The floor plate of a sixteen-sided SIM card machine; facets face every 22.5° from 0°. Positions are polar, in mm; offsets run anticlockwise along a facet.

- Panels, inner faces at 235: 10 x 6 tabs at offsets 0 and 36; M3 screws at 238, offset −40, except at 90° and 135°. Those at 0, 90, 135, 225, 270 and 315° pull outward.
- Ribs at 22.5°, then every 45°: 10 x 6 tabs at 171; a driver passes at 170, offsets ±30.5.
- Gear: M4 at 69, every 90°; 4 mm dowels at 22.5° and 202.5°.
- 6 mm stop post at 130, 135°.
- Boards, M2.5: 181 and 229, ±35, at 0, 225, 270, 315°; 165, ±16 and 229, ±41, at 90°.
- Sensor, M2.5: 102.5 and 121.5, at 67.5°.
- A motor sweeping 56 ends level with the top face.
- Modems hang at 248.

Load 31 kg on twelve feet; indoors; 30 yearly.

Nearly everything here is a hole or slot in one plane, so the plate is laser-cut from 6 mm acrylic. Thirty a year need no tooling.

The outline is a sixteen-sided polygon, 250 mm to its corners before rounding. Its flats lie at 245.2 mm, beyond the panels' outer faces at 241 and 2.8 mm inside the modems.

Tab slots are 10.2 x 6.2 mm, with 0.2 mm of play on sheet of exactly 6 mm. Acrylic sheet varies by 0.3 mm or more, so the 6.2 mm is reset for each batch to the panels' and ribs' measured thickness plus 0.2 mm. At the six removable panels they run out through the edge, so that these can be drawn outward.

Boards and sensor screw straight into the plate: 6 mm gives M2.5 more than two diameters of thread. The panel screws have 3.4 mm holes and the gear screws 4.5 mm. Sixteen 8 mm holes let the driver through.

Stop post and dowels are bonded in bores 0.03 mm over size, with 0.4 mm lead-ins on top. The laser holds only about 0.1 mm, so these three bores are cut 0.3 mm under size, then reamed to 6.03 and 4.03 mm and countersunk. A central 60 mm opening clears the turning motor by 2 mm all round and lets air reach it.

CAD program (CadQuery, mm):

```python
"""Bottom plate."""

import math
import cadquery as cq

SHEET = 6
THIN = 3
TAB = 10
PLAY = 0.2
GLUE_GAP = 0.03
LEAD_IN = 0.4
M3_CLEAR = 3.4
M4_CLEAR = 4.5
TAP_D = 2.5
BANKS, CORNER_R = 16, 250
STEP = 360 / BANKS
POCKET_OUT = 238
POCKET_W = 55
RIM_R = POCKET_OUT + THIN
WALL_Y = (POCKET_W + SHEET) / 2
WALL_SCREW_R = 170
ACCESS_D = 8
ALL_BANKS = range(BANKS)
LONG_BANKS = range(1, BANKS, 2)
READER_BANKS = (15, 1, 3, 5)
MODEM_BANKS = tuple(k - 1 for k in READER_BANKS)
MAIN_BANK, DISPLAY_BANK = 8, 10
REAR_BANKS = (MAIN_BANK, DISPLAY_BANK)  # both screws of their panels come from above
SERVICE_BANKS = (*MODEM_BANKS, *REAR_BANKS)  # their panels pull out after two screws
PANEL_IN = RIM_R - SHEET
PANEL_TAB_Y, PANEL_SCREW_Y = 36, 40
RIB_AT = 171
BOARD_EDGE_R = 234
CONTROL_SIZE, CONTROL_SCREWS = (58, 80), [(x, y) for x in (-24, 24) for y in (-35, 35)]
MAIN_SIZE = (74, 92)
MAIN_SCREWS = [(x, s * y) for x, y in ((-32, 16), (32, 41)) for s in (-1, 1)]
CONTROL_R, MAIN_R = BOARD_EDGE_R - CONTROL_SIZE[0] / 2, BOARD_EDGE_R - MAIN_SIZE[0] / 2
FORK_BOLTS = 19
RING_BOLTS = (69, 56.5)
DOWEL_D = 4
STOP_R = 130
STOP_D = 6
STOP_POST_ANGLE = 135
TURN_FLAG_R = 112
TURN_FORK_ANGLE = 67.5
VENT_D = 60
SIDES = (-1, 1)


def polar(radius, angle):
    return radius * math.cos(math.radians(angle)), radius * math.sin(math.radians(angle))


def bank(k):
    return cq.Location((0, 0, 0), (0, 0, 1), STEP * k - 90)


def bank_places(banks, points):
    """Places in a bank's frame, turned with it, repeated for each of the banks."""
    return [bank(k) * cq.Location((x, y, 0)) for k in banks for x, y in points]


def in_banks(banks, points):
    """Points of a bank's frame, repeated for each of the banks."""
    return [place.toTuple()[0][:2] for place in bank_places(banks, points)]


def shifted(points, x, y=0):
    return [(px + x, py + y) for px, py in points]


BOTTOM_SCREWS = in_banks([k for k in ALL_BANKS if k not in REAR_BANKS], [(POCKET_OUT, -PANEL_SCREW_Y)])
WALL_SCREWS = in_banks(LONG_BANKS, [(WALL_SCREW_R, s * WALL_Y) for s in SIDES])
BASE_BOARD_SCREWS = in_banks(MODEM_BANKS, shifted(CONTROL_SCREWS, CONTROL_R)) + in_banks([MAIN_BANK], shifted(MAIN_SCREWS, MAIN_R))
TURN_FORK_SCREWS = [polar(TURN_FLAG_R + s * FORK_BOLTS / 2, TURN_FORK_ANGLE) for s in SIDES]
GEAR_SCREWS = [polar(RING_BOLTS[0], 90 * n) for n in range(4)]
GEAR_DOWELS = [polar(RING_BOLTS[0], 22.5 + 180 * n) for n in range(2)]
STOP_POST = polar(STOP_R, STOP_POST_ANGLE)


def plate_outline(rounding=3):
    """A regular polygon with rounded corners."""
    outline = cq.Workplane("XY")
    center_r = CORNER_R - rounding / math.cos(math.radians(STEP / 2))
    for n in ALL_BANKS:
        angle = STEP * (n + 0.5)
        turns = (-STEP / 2, 0, STEP / 2)
        start, middle, end = shifted([polar(rounding, angle + turn) for turn in turns], *polar(center_r, angle))
        outline = outline.lineTo(*start) if n else outline.moveTo(*start)
        outline = outline.threePointArc(middle, end)
    return outline.close()


def cut_panel_slots(plate, banks, length):
    """Slots for the base panels' tabs, from the panels' inner face outwards."""
    x = PANEL_IN - PLAY / 2 + length / 2
    places = bank_places(banks, [(x, 0), (x, PANEL_TAB_Y)])
    return plate.pushPoints(places).rect(length, TAB + PLAY).cutBlind(SHEET)


plate = plate_outline().extrude(SHEET)

# a service panel's slots are open to the edge
plate = cut_panel_slots(plate, SERVICE_BANKS, 2 * SHEET)
plate = cut_panel_slots(plate, [k for k in ALL_BANKS if k not in SERVICE_BANKS], SHEET + PLAY)

plate = (
    plate.pushPoints(bank_places(LONG_BANKS, [(RIB_AT, 0)]))
    .rect(TAB + PLAY, SHEET + PLAY)
    .cutBlind(SHEET)
    .pushPoints([(0, 0)])
    .circle(VENT_D / 2)
    .cutBlind(SHEET)
    .pushPoints(WALL_SCREWS)  # the driver's way to the wall screws
    .circle(ACCESS_D / 2)
    .cutBlind(SHEET)
    .pushPoints(BOTTOM_SCREWS)
    .circle(M3_CLEAR / 2)
    .cutBlind(SHEET)
    .pushPoints(GEAR_SCREWS)
    .circle(M4_CLEAR / 2)
    .cutBlind(SHEET)
    .pushPoints(BASE_BOARD_SCREWS + TURN_FORK_SCREWS)
    .circle(TAP_D / 2)
    .cutBlind(SHEET)
)

# glued pins, with chamfered mouths in the upper face
for points, diameter in (([STOP_POST], STOP_D + GLUE_GAP), (GEAR_DOWELS, DOWEL_D + GLUE_GAP)):
    plate = (
        plate.faces(">Z")
        .workplane(origin=(0, 0, SHEET))
        .pushPoints(points)
        .cskHole(diameter, diameter + 2 * LEAD_IN, 90)
    )

result = plate
```
